Close the front of the hollow box under a robot's forearm. The opening is there for the casting's core and for cleaning; nothing passes through it in service.

Seen from the front, from the opening's centre:
- Opening 112 mm wide and 106 mm high, corners rounded to 10 mm.
- M5 threads at ±66 mm across and ±63 mm up and down.
- The casting is flat for 95 mm to either side, 78 mm below and 90 mm above.
- The panel rides on the moving arm, so every gram counts a little, but it must not dent when someone leans a hand on it (200 N).
- Indoor air with some oil.
- Yearly need: 300.

Nothing mounts on this panel, so it is a plain flat sheet, laser-cut and painted. The only load is a hand. Across the 112 mm opening, 1.9 mm steel gives about 0.2 mm under 200 N, so I see no reason to carry more weight on the arm. DC01 is the ordinary sheet for this and takes paint well.

The outline is 150 × 144 mm with 2 mm corners. It overlaps the opening by 19 mm on every side, which leaves room for a bead of liquid gasket, and it stays within the flat part of the casting. Four 5.5 mm holes lie over the M5 threads, 9 mm in from the edges. With a screw at each corner the panel lies flat without folded rims, so it needs no bending.

The model, in CadQuery:

```python
"""Elbow panel."""

import cadquery as cq

THIN_SHEET = 1.9
CLEARANCE = {3: 3.4, 4: 4.5, 5: 5.5, 6: 6.6, 8: 9, 10: 11, 12: 13.5, 16: 17.5, 20: 22}
PANEL_W, PANEL_H = 150, 144

result = (
    cq.Workplane("XY")
    .box(PANEL_W, PANEL_H, THIN_SHEET, centered=(True, True, False))
    .edges("|Z")
    .fillet(2)
    .faces(">Z")
    .workplane(origin=(0, 0, THIN_SHEET))
    .rarray(PANEL_W - 2 * 9, PANEL_H - 2 * 9, 2, 2)
    .hole(CLEARANCE[5])
)
```
